- Datum: processor centre; y along the air, front negative; z up from the processor's lid.
- Holds two fin stacks out in front of a server cooler, so that their soft copper pipes carry no load.
- Stands on a steel frame: top z 6.75, front edge y −56.5. Two 2.5 mm rivets at (±9, −52), plus solder.
- Two 6 mm pipes at x ±7 climb from z 4.8 at y −21 to z 24 at y −76, swing outward at R24, then run along y −92 at z 24 to x ±92. They are soldered to this part.
- Fins 9 mm deep stand on it at z 24, |x| 38 to 93, astride the pipes. Others, 4.5 mm high, hang beneath, over board parts that reach z 12.
- Keep clear: a pipe behind y −47 up to z 9.8, and behind y −50.5 above that; fins above z 20.9 behind y −54.5.
- Load: 30 N at either tip, from handling.
- Tooling without slides; 50,000 a year.

Two long arms with a half-round bed for the pipes, and a foot 17 mm lower, suit a casting. I choose die-cast A380, nickel-plated so that it solders.

The shape is a T. The arms are 10 mm wide and 4.5 mm thick, and each pipe lies half sunk in a groove with 1.5 mm of metal under it. At 30 N on the tip, the arm beside the web sees 30 × 60 / 17 = 106 MPa, under A380's yield of about 160, without counting the pipe. Webs of 20 mm radius join arms and stem.

The stem is a trough, 21.5 mm wide, that lets both pipes climb between its rims. It ramps down to a 3 mm lap on the frame, which stops short of the pipe behind. The rims end ahead of the fins overhead.

With no slides, everything opens up or down: grooves flare by 10° a side, inner walls by 3° and outer walls by 1.5°.

The part in OpenSCAD (millimetres):

```openscad
// Support. A die-cast T. A trough ramps down its stem to a lap on the frame; the pipes lie half sunk in its arms.

$fn = 96;
eps = 0.01;

SIDES = [-1, 1];
PAD_R = 2;
DECK = 7;       // top of the copper plate that the pipes start in
PROUD = 0.25;   // how far it stands above the frame
CORNER_R = 1;
FLOOR = DECK - PROUD;
RIVET_HOLE = 2.6;
RIVETS = [for (side = SIDES) [side * 9, -52]];
PIPE_D = 6;
SOLDER = 0.1;
SEAT_D = PIPE_D + 2 * SOLDER;  // the grooves leave a gap for the solder
FLAT_H = 5.1;
PIPE_Z = DECK - SOLDER - FLAT_H + PIPE_D / 2;
PIPE_PITCH = 7;
RISE_Y = -21;
ARM_SWEEP = 16;
ARM_BEND = 24;
SUPPORT_T = 4.5;
SUPPORT_TOP = 24;
SUPPORT_FRONT = -97;
ARM_W = 10;
STEM_W = 27;
WEB_R = 20;
TROUGH_W = 21.5;
RAMP_TOP = -86;
RIM_REAR = -55.5;
LAP_T = 3;
SUPPORT_REAR = -48;
BELLY_TOP = -84;
BELLY_FOOT = -57.5;
OUTER_DRAFT = 1.5;
INNER_DRAFT = 3;
GROOVE_DRAFT = 10;
FIN_T = 0.3;
FIN_PITCH = 1.75;
WING_X = 65.5;
WING_Y = SUPPORT_FRONT + ARM_W / 2;
WING_FINS = 32;
WING_END = WING_X + ((WING_FINS - 1) * FIN_PITCH + FIN_T) / 2;
SUPPORT_END = WING_END + CORNER_R / 2;

back = SUPPORT_FRONT + ARM_W;
lap = FLOOR + LAP_T;
lean = (SUPPORT_TOP - lap) * tan(INNER_DRAFT);
groove_end = SUPPORT_END + PIPE_D;

function unit(v) = v / norm(v);

// The points of a fillet at corner p, between its neighbours.
function fillet(before, p, after, r) =
    let (
        u = unit(before - p),
        v = unit(after - p),
        half = acos(u * v) / 2,
        centre = p + unit(u + v) * r / sin(half),
        start = p + u * r / tan(half) - centre,
        from = atan2(start.y, start.x),
        turn = (180 - 2 * half) * sign(cross(-u, v)),
        steps = max(1, round($fn * abs(turn) / 360))
    )
    [for (i = [0 : steps]) let (a = from + turn * i / steps) centre + r * [cos(a), sin(a)]];

// An outline from corners [x, y] or [x, y, radius].
function rounded(corners) =
    let (n = len(corners), p = [for (c = corners) [c[0], c[1]]])
    [for (i = [0 : n - 1])
        each len(corners[i]) == 3
            ? fillet(p[(i + n - 1) % n], p[i], p[(i + 1) % n], corners[i][2])
            : [p[i]]];

// The right half of an outline, and its mirror image.
function mirrored(corners) = concat(
    corners,
    [for (i = [len(corners) - 1 : -1 : 0])
        [for (j = [0 : len(corners[i]) - 1]) j == 0 ? -corners[i][j] : corners[i][j]]]
);

// The outline of the support, grown by the draft.
function outline(grow) = rounded(mirrored([
    [SUPPORT_END + grow, SUPPORT_FRONT - grow, CORNER_R / 2 + grow],
    [SUPPORT_END + grow, back + grow, CORNER_R / 2 + grow],
    [STEM_W / 2 + grow, back + grow, WEB_R - grow],
    [STEM_W / 2 + grow, SUPPORT_REAR + grow, CORNER_R + grow]
]));

// A side view, with corners [y, z] or [y, z, radius], extruded to both sides.
module side_view(corners, reach) {
    rotate([90, 0, 90])
        linear_extrude(height = 2 * reach, center = true)
            polygon(rounded(corners));
}

module drafted_blank() {
    $fn = 192;
    bottom = FLOOR - eps;
    low = outline((SUPPORT_TOP - bottom) * tan(OUTER_DRAFT));
    high = outline(0);
    n = len(high);
    polyhedron(
        points = concat(
            [for (p = low) [p.x, p.y, bottom]],
            [for (p = high) [p.x, p.y, SUPPORT_TOP]]
        ),
        faces = concat(
            [[for (i = [0 : n - 1]) i]],
            [[for (i = [2 * n - 1 : -1 : n]) i]],
            [for (i = [0 : n - 1]) [i, n + i, n + (i + 1) % n]],
            [for (i = [0 : n - 1]) [i, n + (i + 1) % n, (i + 1) % n]]
        )
    );
}

// All that lies below the support's underside: level under the arms, a ramp, and level on the frame.
module under_support(reach = 125) {
    under = SUPPORT_TOP - SUPPORT_T;
    side_view([[-reach, 0], [reach, 0], [reach, FLOOR], [BELLY_FOOT, FLOOR, PAD_R],
               [BELLY_TOP, under, PAD_R], [-reach, under]], reach);
}

module trough() {
    intersection() {
        side_view([[RAMP_TOP, SUPPORT_TOP], [RIM_REAR - PAD_R, lap, PAD_R], [0, lap],
                   [0, SUPPORT_TOP + eps], [RAMP_TOP, SUPPORT_TOP + eps]], TROUGH_W);
        rotate([90, 0, 0])
            linear_extrude(height = -SUPPORT_FRONT)
                polygon(mirrored([[TROUGH_W / 2 - SUPPORT_TOP * tan(INNER_DRAFT), 0],
                                  [TROUGH_W / 2, SUPPORT_TOP],
                                  [TROUGH_W / 2, SUPPORT_TOP + eps]]));
    }
}

// the rims end before the fins overhead
module rim_end() {
    side_view([[RIM_REAR - lean, SUPPORT_TOP], [RIM_REAR, lap, CORNER_R], [0, lap],
               [0, SUPPORT_TOP + eps], [RIM_REAR - lean, SUPPORT_TOP + eps]], STEM_W);
}

// A round bed for the pipe, with drafted walls above it.
module groove_section() {
    steps = 48;
    bed_x = SEAT_D / 2 * cos(GROOVE_DRAFT);
    bed_y = SOLDER - SEAT_D / 2 * sin(GROOVE_DRAFT);
    mouth_x = bed_x + PIPE_D / 2 * sin(GROOVE_DRAFT);
    mouth_y = bed_y + PIPE_D / 2 * cos(GROOVE_DRAFT);
    polygon(concat(
        [for (i = [0 : steps])
            let (a = 180 + GROOVE_DRAFT + (180 - 2 * GROOVE_DRAFT) * i / steps)
            [SEAT_D / 2 * cos(a), SOLDER + SEAT_D / 2 * sin(a)]],
        [[mouth_x, mouth_y], [-mouth_x, mouth_y]]
    ));
}

// A straight stretch of groove, towards -y.
module groove_run(length) {
    rotate([90, 0, 0])
        linear_extrude(height = length)
            groove_section();
}

// A bend that sets out towards -y and turns to -x; roll dips the turn below the level.
module groove_bend(angle, roll = 0) {
    rotate([0, -roll, 0])
        translate([-ARM_BEND, 0, 0])
            rotate(-angle)
                rotate_extrude(angle = angle, $fn = 192)
                    translate([ARM_BEND, 0])
                        rotate(-roll)
                            groove_section();
}

// The groove of the right arm, from its tip to the trough.
module groove() {
    sweep = 45;  // the pipe crosses from arm to stem at this angle
    slope = atan2(SUPPORT_TOP - PIPE_Z, RISE_Y - WING_Y - ARM_SWEEP);
    dive = acos(cos(slope) * cos(sweep));
    roll = atan2(tan(slope), sin(sweep));
    sweep_reach = ARM_BEND * tan(sweep / 2);
    dive_reach = ARM_BEND * tan(dive / 2);
    diagonal = ARM_SWEEP * sqrt(2);
    corner_x = PIPE_PITCH + ARM_SWEEP;

    translate([corner_x, WING_Y, SUPPORT_TOP]) {
        // along the arm
        rotate(-90) {
            translate([0, groove_end - corner_x, 0])
                groove_run(groove_end - corner_x - sweep_reach + eps);
            translate([0, sweep_reach, 0])
                groove_bend(sweep);
        }
        // across to the stem, and down into the trough
        rotate(-90 - sweep) {
            translate([0, eps - sweep_reach, 0])
                groove_run(diagonal - sweep_reach - dive_reach + 2 * eps);
            translate([0, dive_reach - diagonal, 0])
                groove_bend(dive, roll);
        }
    }
}

module support() {
    difference() {
        drafted_blank();
        under_support();
        trough();
        rim_end();
        for (p = RIVETS)
            translate([p.x, p.y, FLOOR - eps])
                cylinder(h = LAP_T + 2 * eps, d = RIVET_HOLE);
        for (side = SIDES)
            mirror([side < 0 ? 1 : 0, 0, 0])
                groove();
    }
}

support();
```
